Each shelf of a delivery robot hangs from one bracket, bolted to a pad across two steel tubes. The pad is your part.

Datum: the bracket's top edge, at mid-width; z is up.
- Tubes: 20 mm wide, centred at x = ±45, with flush rear faces.
- Bracket: an end plate 104 mm wide from z = -2.5 to -52, 6 mm thick, with holes for M6 at x = ±25, z = -12 and -40.
- Column shell: M4 screws from behind at x = ±20, z = -68, which reach 4.7 mm into the pad.
- Wiring: a stick-on clip, 40 mm wide and 10 mm high, on the front face between the tubes at z = -68.

A loaded shelf with a hand leaning on it gives 122 Nm tipping rearward and 300 N down. Only the rear is open to a key, so no loose nuts. It's an indoor part, 3,000 a year.

The bracket tries to pivot on its lower edge. The upper screws have a 40 mm lever and the lower ones 12 mm, so each upper screw pulls with about 1.4 kN. It sits only 10 mm from the tube's inner edge, which keeps the bending in the pad small.

A flat plate of S235, 6 mm thick, takes that pull and gives six millimetres of M6 thread, so no nuts are needed. It is laser cut, tapped and welded to both tubes.

The width of 110 mm ends flush with the tubes' outer faces. The height of 84 mm runs from 4 mm above the bracket to 80 mm below its top, which leaves room under the bracket for two M4 threads for the column's shell. The front face stays flat between the tubes for the wiring clip. The clip's ends cover half of each M4 hole, but the screws stop 1.3 mm short of it.

CAD program (FreeCAD, mm):

```python
"""Shelf pad, drawn lying flat: y is the brief's z, and the rear face, which takes the bracket, is on z = 0 with the tubes toward +z."""

import FreeCAD as App
import Part
from FreeCAD import Vector

SIDES = (-1, 1)


def pairs(*spots):
    """Each spot on the left and on the right."""
    return [(side * x, *rest) for x, *rest in spots for side in SIDES]


BRACKET_SCREWS = pairs((25, -12), (25, -40))  # from the bracket's top
PAD_W, PAD_H, PAD_T, PAD_ABOVE, PAD_SHELL_SCREWS = 110, 84, 6, 4, pairs((20, -68))


def holes(spots, d, t):
    """Cylinders at the spots, to cut with."""
    return [Part.makeCylinder(d / 2, t + 2, Vector(x, y, -1)) for x, y in spots]


def drilled_plate(w, h, t, centre, *groups):
    """A flat plate with its middle at height centre, and groups of (spots, hole size)."""
    plate = Part.makeBox(w, h, t, Vector(-w / 2, centre - h / 2, 0))
    corners = [e for e in plate.Edges if abs(e.CenterOfMass.z - t / 2) < 1e-6]
    plate = plate.makeFillet(3, corners)
    for spots, d in groups:
        plate = plate.cut(holes(spots, d, t))
    return plate


result = drilled_plate(PAD_W, PAD_H, PAD_T, PAD_ABOVE - PAD_H / 2, (BRACKET_SCREWS, 6), (PAD_SHELL_SCREWS, 4))
Part.show(result)
```
